This is the fixed tube of an electric actuator with 250 mm of stroke. It steadies the moving parts and keeps the screw's nut from turning.

Heights are from the tube's lower end.
- A 36.8 mm square spigot, 16 mm long, enters from below; two M4 screws hold it from opposite sides at 8 mm. One of its corners is cut off, 12 mm along each side, to let the switch lead past.
- A plastic piston, 36.6 mm square, slides inside with the nut and passes on up to 4 N m. Its top reaches 301 mm.
- A plug closes the top and guides a 22 mm rod. It is 16 mm deep and held by two M3 screws, 8 mm below the tube's end. Its screw holes are countersunk in line with the tube's, as an M3 head is deeper than the tube's wall.
- An outer tube, 43 mm square inside, slides over this one. Its end ring has a 40.6 mm opening and travels from 140 to 390 mm. It must never come off the tube.
- A thin switch lead leaves near the bottom, on a side without screws.
- 1,000 a year.

A square bore stops the piston from turning without a key or a groove, so I use a stock extrusion: 40 mm square, 1.5 mm wall, in 6063-T6, which extrudes with a smooth surface. The piston has 0.2 mm of play a side, and the outer ring 0.3. Anodising gives the plastic a hard face to run on. The torque hardly stresses a closed section.

The tube is sawn to 396 mm. At full stroke the end ring then still covers its top 6 mm. The piston's top and the plug stay 79 mm apart, which holds the extended rod straight.

The upper screws lie where the end ring passes, with 0.3 mm of room. Their holes are countersunk, so the heads sit flush. The lower ones are out of its reach and have plain 4.5 mm holes for ordinary heads. A 4 mm hole beside them, in one of the other walls, lets the switch lead out.

The model, in CadQuery:

```python
"""Guide tube. x runs up the tube, whose lower end is at x = 36."""

import cadquery as cq

SUNK_HEAD = 2.24  # diameters across, ISO 10642
CLEAR = {3: 3.4, 4: 4.5, 5: 5.5, 6: 6.6, 8: 9}
GUIDE_W = 40
TUBE_WALL = 1.5
GUIDE_R = 5
GUIDE_TOP = 432
CASE_TOP = 30
GEAR_COVER_T = 6
MOTOR_AT = CASE_TOP + GEAR_COVER_T
TUBE_SCREW_AT = 44
PLUG_SCREW, LEAD_HOLE, LEAD_HOLE_AT = 8, 4, 12.5


def box_tube(h, w, wall, r, start, end):
    """Box section along x, h along y and w along z."""
    return (
        cq.Workplane("YZ", origin=(start, 0, 0))
        .rect(h, w)
        .extrude(end - start)
        .edges("|X")
        .fillet(r)
        .faces("<X or >X")
        .shell(-wall)
    )


tube = box_tube(GUIDE_W, GUIDE_W, TUBE_WALL, GUIDE_R, MOTOR_AT, GUIDE_TOP)
tube = tube.faces(">Y").workplane(origin=(TUBE_SCREW_AT, 0, 0)).hole(CLEAR[4])
for side in ("<Y", ">Y"):
    tube = (
        tube.faces(side)
        .workplane(origin=(GUIDE_TOP - PLUG_SCREW, 0, 0))
        .cskHole(CLEAR[3], SUNK_HEAD * 3, 90, depth=2 * TUBE_WALL)
    )
tube = (
    tube.faces(">Z")
    .workplane(origin=(TUBE_SCREW_AT, LEAD_HOLE_AT, 0))
    .hole(LEAD_HOLE, GUIDE_W / 2)  # the limit switches' lead
)

result = tube
```
